A 17 kg bench pump module needs a core that carries its units and parts the wet front bay from mains electrics behind. Positions in mm: x from the centre line, y from the rear, z from the bench.

- Base, z 8: M3 screws at x ±90, y 115 and 290.
- Lid and top cover, z 195: M3 at x ±100, y 12.5 and 306.5. Lid sides, x ±157: M3 at y 70 and 250, z 30.
- Rear face, y 4: 60 mm fans on a separate deck blow out at (x, z) = (−62, 111) and (8, 111); mains inlet (125, 29.5).
- Bay face, y 315: two 2 kg piston drives at (−22, 86) and (−81, 52), each a barrel behind the wall, screwed to a shared flange in front by four M4 on radius 24, with a 19 mm ram passing through; valve motor (−126, 109), 22 mm pilot; degasser (100, 152), 55 mm body, M3 on a 54 mm square.
- Also on the bay face: valve motor's M3 on radius 14; pressure sensor (−82, 110), M3 at 15.5 mm to each side; mixer (−99, 147), M3 16 mm below and a tongue 20 mm above; wash pump (−26, 143), 25 mm motor through the wall, M3 at (−47, 157) and (−5, 129); solvent manifold (54, 74), two M3 from behind at (47.3, 80.7) and (60.7, 67.3); solenoid socket (36.5, 141); cable grommet (112, 36); status lamp (−143.5, 188.7); top rail, M3 at (−25, 171) and (54, 171).
- Floor: fan deck, M3 at x ±128, y 105 and 140; vacuum pump, M3 at x 95, y 175 and 225; M4 earth screw at x 60, y 105; finger of the mains switch's push rod, 8 × 4 mm, at x 140, y 99, moving 3.5 mm to the rear.
- Also on the rear face: supply, M4 at (−34.3, 33) and (87, 33); board, top at z 157.3, its sockets, switches and lamps showing through from x −116 to 27, and an M4 at (42.5, 164).
- Drives, supply and board enter from above.
- Solvent splashes; 2,000 a year.

The units need a rear panel, a floor and a bay wall at fixed distances. One strip of 1 mm stainless steel 304 makes all three, 314 mm wide and 311 mm deep. It is laser-cut and folded, which needs no costly tool at 2,000 a year, and it stands solvent splashes without paint.

Both upper ends fold inward by 14 mm to take the top screws. The top stays open for assembly. Low side flanges, up to z 37, take the lid's side screws.

An M3 thread has a pitch of 0.5 mm, so plain sheet would give it two turns. Collars drawn to 2 mm give four.

Drive thrust passes through the M4 screws from flange to barrel. The bay wall is only clamped between them and carries weight, so it can stay 1 mm thick.

The fans breathe through slots of 15 × 3 mm at a pitch of 16.6 × 4.5 mm: with their round ends, 43 / 74.7 = 58 % open. Polishing breaks the cut edges.

CAD program (FreeCAD, mm):

```python
"""Chassis."""

import FreeCAD as App
import Part
from FreeCAD import Vector
from math import cos, radians, sin, tan

KEY_X = 140
KEY_TRAVEL = 3.5
FINGER_Y = 99
LENS = (-143.5, 195.5)
T, BEND_R = 1, 1
CASE, REAR, BULKHEAD, FLOOR, CEILING = 157, 4, 315, 8, 195  # half width and outer faces
SLOT, SLOT_PITCH = (15, 3), (16.6, 4.5)
SHORT_SLOT, SHORT_PITCH, LOW_VENT, TOP_VENT = (10, 3), 11.55, (-149.8, 51), (135.4, 186.3)
FANS = [(-62, 111), (8, 111)]
SUPPLY_SCREWS, INLET = [(LOW_VENT[0] + 10 * SHORT_PITCH, 33), (87, 33)], (125, 29.5)
BOARD_TOP = 157.3
DC_X, DIP_X, RJ45_X, DSUB_X, USB_X, LAMP_X, ANGLE_X = -116, -97.4, (-70, -49.2, 27), -18.5, 5, 14, 42.5
DSUB_UP, LAMP_UP, ANGLE_UP = (7.2, 26.2), (5.7, 10.7, 15.7), 6.7  # above the board
POSTS = [(DSUB_X + s * 12.5, BOARD_TOP + up) for s in (-1, 1) for up in DSUB_UP]
DECK_HALF = 120
DECK_SCREWS = [(s * (DECK_HALF + 8), y) for s in (-1, 1) for y in (105, 140)]
BASE_SCREWS = [(x, y) for x in (-90, 90) for y in (115, 290)]
TOP_SCREWS = [(x, y) for x in (-100, 100) for y in (REAR + 8.5, BULKHEAD - 8.5)]
RAIL_SCREWS = [(-25, 171), (54, 171)]
LID_SCREWS = [(s, y, 30) for s in (-1, 1) for y in (70, 250)]
VACUUM_PUMP = (95, 200)
EARTH = (60, 105)
VACUUM_SCREWS = [(VACUUM_PUMP[0], VACUUM_PUMP[1] + y) for y in (-25, 25)]
AXES = [(-22, 86), (-81, 52)]  # primary and secondary piston
VALVE, SENSOR, MIXER, WASH, MANIFOLD, JACK = (-126, 109), (-82, 110), (-99, 147), (-26, 143), (54, 74), (36.5, 141)
DEGASSER, GROMMET, STATUS_LAMP = (100, 152), (112, 36), (LENS[0], 188.7)
BOLT_R = 24
CHAMBER_D = 55
MIXER_SCREW = -16
MIXER_PEG = 20
SENSOR_EAR = 15.5
X, Y, Z = Vector(1, 0, 0), Vector(0, 1, 0), Vector(0, 0, 1)


def polar(r, angle):
    return r * cos(radians(angle)), r * sin(radians(angle))


def square(pitch):
    return [(x * pitch / 2, y * pitch / 2) for x in (-1, 1) for y in (-1, 1)]


def block(x, y, z):
    return Part.makeBox(*(abs(b - a) for a, b in (x, y, z)), Vector(min(x), min(y), min(z)))


def bay(place, turn=0):
    """A frame on the bulkhead: z toward the front, y up."""
    return App.Placement(Vector(place[0], BULKHEAD, place[1]), App.Rotation(-X, Z, Y, "ZXY") * App.Rotation(Z, turn))


def on_bulkhead(place, points, turn=0):
    return [(p.x, p.z) for p in (bay(place, turn).multVec(Vector(x, y, 0)) for x, y in points)]


FLANGE_BOLTS = [polar(BOLT_R, a) for a in range(45, 360, 90)]
GEAR_BOLTS = [polar(14, a) for a in range(45, 360, 90)]
MANIFOLD_BOLTS, DEGASSER_BOLTS = [(-9.5, 0), (9.5, 0)], square(54)
SENSOR_BOLTS, WASH_BOLTS = [(-SENSOR_EAR, 0), (SENSOR_EAR, 0)], [(-21, -14), (21, 14)]
COLLARS = [  # drawn and tapped M3: where the screw enters, and its way
    *[((x, y, FLOOR), Z) for x, y in BASE_SCREWS], *[((x, y, FLOOR + T), -Z) for x, y in DECK_SCREWS],
    *[((x, y, CEILING), -Z) for x, y in TOP_SCREWS], *[((s * CASE, y, z), -X * s) for s, y, z in LID_SCREWS],
    *[((x, BULKHEAD, z), -Y) for x, z in on_bulkhead(SENSOR, SENSOR_BOLTS) + on_bulkhead(WASH, WASH_BOLTS) + on_bulkhead(MIXER, [(0, MIXER_SCREW)])
      + on_bulkhead(DEGASSER, DEGASSER_BOLTS) + RAIL_SCREWS]]


def folded(x, y, z, way):
    """Sheet wrapped round a box, bent at the edges along way and open at both ends."""
    boxes = []
    for inset, r in ((0, BEND_R + T), (T, BEND_R)):
        dx, dy, dz = (Vector(1, 1, 1) - way) * inset
        box = block((x[0] + dx, x[1] - dx), (y[0] + dy, y[1] - dy), (z[0] + dz, z[1] - dz))
        bends = [e for e in box.Edges if e.tangentAt(e.FirstParameter).cross(way).Length < 1e-6]
        boxes.append(box.makeFillet(r, bends))
    return boxes[0].cut(boxes[1])


def circles(points, d):
    return [Part.Face(Part.Wire([Part.makeCircle(d / 2, Vector(x, y, 0))])) for x, y in points]


def windows(points, w, h):
    return [Part.makePlane(w, h, Vector(x - w / 2, y - h / 2, 0)) for x, y in points]


def d_shape(w, h):
    r, slant = 2, h / tan(radians(80))
    corners = [Vector(-w / 2, h / 2, 0), Vector(w / 2, h / 2, 0), Vector(w / 2 - slant, -h / 2, 0), Vector(-w / 2 + slant, -h / 2, 0)]
    arcs = []
    for i, p in enumerate(corners):
        u = (corners[i - 1] - p).normalize()
        v = (corners[(i + 1) % 4] - p).normalize()
        half = u.getAngle(v) / 2
        arcs.append((p + u * (r / tan(half)), p + (u + v).normalize() * (r / sin(half) - r), p + v * (r / tan(half))))
    edges = []
    for i, arc in enumerate(arcs):
        edges.append(Part.Arc(*arc).toShape())
        edges.append(Part.LineSegment(arc[2], arcs[(i + 1) % 4][0]).toShape())
    return Part.Face(Part.Wire(edges))


def vents():
    """Each slot of the rear panel: centre, size and angle."""
    across, down = SLOT_PITCH
    top = [(s * (TOP_VENT[0] - across * k), TOP_VENT[1] - down * row) for s, rows in ((-1, (6, 6, 3, 3)), (1, (8, 8, 6, 6))) for row, count in enumerate(rows) for k in range(count)]
    grilles = [(x + across * (k - 1.5), z + down * (row - 6.5)) for x, z in FANS for k in range(4) for row in range(14)]
    low = [(LOW_VENT[0] + SHORT_PITCH * k, LOW_VENT[1] - down * row) for k in range(15) for row in range(9) if k != 10 or not 3 <= row <= 5]
    retainer = [(INLET[0] + s * 20, INLET[1]) for s in (-1, 1)]
    return [(top + grilles, SLOT, 0), (low, SHORT_SLOT, 0), ([(-37.6, 168.5)], SLOT, 90), (retainer, SHORT_SLOT, 90)]


def slots(points, size, angle):
    a, r = (size[0] - size[1]) / 2, size[1] / 2
    outline = [
        Part.LineSegment(Vector(-a, -r, 0), Vector(a, -r, 0)),
        Part.Arc(Vector(a, -r, 0), Vector(a + r, 0, 0), Vector(a, r, 0)),
        Part.LineSegment(Vector(a, r, 0), Vector(-a, r, 0)),
        Part.Arc(Vector(-a, r, 0), Vector(-a - r, 0, 0), Vector(-a, -r, 0))]
    slot = Part.Face(Part.Wire([e.toShape() for e in outline]))
    slot.rotate(Vector(0, 0, 0), Z, angle)
    return [slot.translated(Vector(x, y, 0)) for x, y in points]


def upright(faces, y):
    """Faces drawn in XY, stood up in the plane at y."""
    return [face.rotated(Vector(0, 0, 0), X, 90).translated(Y * y) for face in faces]


def rear_openings():
    holes = windows([INLET], 31, 23)
    holes += windows([(x, BOARD_TOP + 7.5) for x in RJ45_X], 17, 15.6)
    holes += windows([(DC_X, BOARD_TOP + 5.5)], 9.6, 11.6)
    holes += windows([(DIP_X, BOARD_TOP + 8.7)], 24.6, 7.4)
    holes += windows([(USB_X, BOARD_TOP + 7.5)], 7.2, 15.6)
    holes += [d_shape(19.6, 10.4).translated(Vector(DSUB_X, BOARD_TOP + up, 0)) for up in DSUB_UP]
    holes += circles(POSTS + [(LAMP_X, BOARD_TOP + up) for up in LAMP_UP], 3)
    holes += circles(SUPPLY_SCREWS + [(ANGLE_X, BOARD_TOP + ANGLE_UP)], 4.5)
    for field in vents():
        holes += slots(*field)
    return upright(holes, REAR + T)


def bulkhead_openings():
    holes = circles(AXES + [VALVE], 22.1)
    holes += circles([p for axis in AXES for p in on_bulkhead(axis, FLANGE_BOLTS)], 4.5)
    holes += circles(on_bulkhead(VALVE, GEAR_BOLTS) + on_bulkhead(MANIFOLD, MANIFOLD_BOLTS, 45), 3.4)
    holes += circles([WASH], 27)
    holes += circles([SENSOR], 12)
    holes += circles([GROMMET], 16)
    holes += circles([STATUS_LAMP], 4.5)
    holes += windows([(MIXER[0], MIXER[1] + MIXER_PEG)], 5, 2.2)
    holes += windows([JACK], 14.2, 15.2)
    holes += circles([DEGASSER], CHAMBER_D + 1)
    return upright(holes, BULKHEAD)


def floor_openings():
    holes = circles(VACUUM_SCREWS, 3.4)
    holes += circles([EARTH], 4.5)
    holes += windows([(KEY_X, FINGER_Y - KEY_TRAVEL / 2)], 9, 3.9 + KEY_TRAVEL)
    return [hole.translated(Z * FLOOR) for hole in holes]


waist = CASE - T - BEND_R
chassis = folded((-CASE, CASE), (REAR, BULKHEAD), (FLOOR, CEILING), X)
chassis = chassis.cut(block((-CASE, CASE), (REAR + 14, BULKHEAD - 14), (CEILING - T, CEILING)))
wrap = folded((-CASE, CASE), (55, 265), (FLOOR, CEILING), Y)
for s in (-1, 1):  # flanges for the lid
    chassis = chassis.cut(block((s * waist, s * CASE), (20, BULKHEAD - 16), (FLOOR, FLOOR + T)))
    chassis = chassis.cut(block((s * waist, s * CASE), (REAR, BULKHEAD), (CEILING - 4, CEILING)))  # clear of the lid's bends
    flange = wrap.common(block((s * (waist - 5), s * (CASE + 10)), (0, BULKHEAD), (0, 37)))
    chassis = chassis.fuse(flange).removeSplitter()

chassis = chassis.cut([hole.extrude(-Y * T) for hole in rear_openings()])
chassis = chassis.cut([hole.extrude(-Y * T) for hole in bulkhead_openings()])
chassis = chassis.cut([hole.extrude(Z * T) for hole in floor_openings()])

chassis = chassis.fuse([Part.makeCylinder((3 + T) / 2, 2 * T, Vector(*point), way) for point, way in COLLARS])
chassis = chassis.cut([Part.makeCylinder(3 / 2, 2 * T, Vector(*point), way) for point, way in COLLARS])

result = chassis.removeSplitter()
Part.show(result)
```
